- Connects a pump's piston to the sleeve that the user lifts and presses. Its position in the sleeve calibrates the dose: 1 mm is 0.1 mL.
- Datum: the piston's top face. The piston is PTFE, 10.8 mm across, with a 3.95 mm socket, 11 mm deep. A 2 × 10 mm pin crosses it 6 mm below the datum.
- Sleeve: an M6 threaded hub from 117.5 to 129.5 mm above the datum. An M6 nut, 5.2 mm high, locks on top of it.
- The user calibrates from above with a screwdriver, while a hollow key turns the nut. A cover closes the space at 140 mm.
- A push on the knob puts up to 100 N through this part into the piston. A pull is stopped at the sleeve, so only seal drag and suction remain, about 20 N.
- Reagent vapour of pH 4 to 11, ethanol vapour, steam at 121 °C.
- 10,000 a year are needed.

PTFE is the weak partner here. The rod pushes on it with a shoulder, 6 mm outside and 4 mm inside, about 15.7 mm², so 100 N gives 6.4 MPa. A 5 mm rod would leave about 7 mm² and 14 MPa, and the piston would creep. Buckling does not matter: over 117.5 mm a 6 mm steel rod holds several thousand newtons.

The 4 mm stud is a light press that centres the piston. Since PTFE relaxes, a cross pin holds it. The pin's hole is 1.98 mm, so the pin is tight in the steel.

The top 22 mm carry an M6 thread. It runs 2 mm below the hub and 2.8 mm above the lock nut, which is enough for 1 mm of adjustment either way, or 0.1 mL. One turn shifts every dose by 0.1 mL. A slot, 1 mm wide and 1.5 mm deep, takes the screwdriver.

Stainless 316 stands vapour and steam. Bright 6 mm bar is used at its full diameter, so only the two ends are turned.

The part in CadQuery (millimetres):

```python
"""Piston rod."""

import cadquery as cq

BLOCK_Z = 16
BLOCK_H = 53
NECK_H = 14
SOCKET_H = 16
PISTON_H = 40
ROD_D = 6
ROD_TOP = 244.5
SLOT_W = 1
SLOT_H = 1.5
STUD_D = 4
STUD_H = 10
PIN_HOLE = 1.98
PIN_DOWN = 6
FLOOR_Z = BLOCK_Z + BLOCK_H + NECK_H - SOCKET_H
ROD_Z = FLOOR_Z + PISTON_H

r, stud, top = ROD_D / 2, STUD_D / 2, ROD_TOP - ROD_Z

rod = (
    cq.Workplane("XZ")
    .polyline([
        (0, -STUD_H),
        (stud - 0.5, -STUD_H),
        (stud, 0.5 - STUD_H),
        (stud, 0),
        (r, 0),
        (r, top - 0.7),
        (r - 0.7, top),
        (0, top),
    ])
    .close()
    .revolve(360, (0, 0, 0), (0, 1, 0))
)
slot = cq.Workplane("XY", origin=(0, 0, top)).box(2 * ROD_D, SLOT_W, 2 * SLOT_H)
pin_hole = (
    cq.Workplane("XZ", origin=(0, 0, -PIN_DOWN))
    .circle(PIN_HOLE / 2)
    .extrude(ROD_D / 2, both=True)
)

result = rod.cut(slot).cut(pin_hole)
```
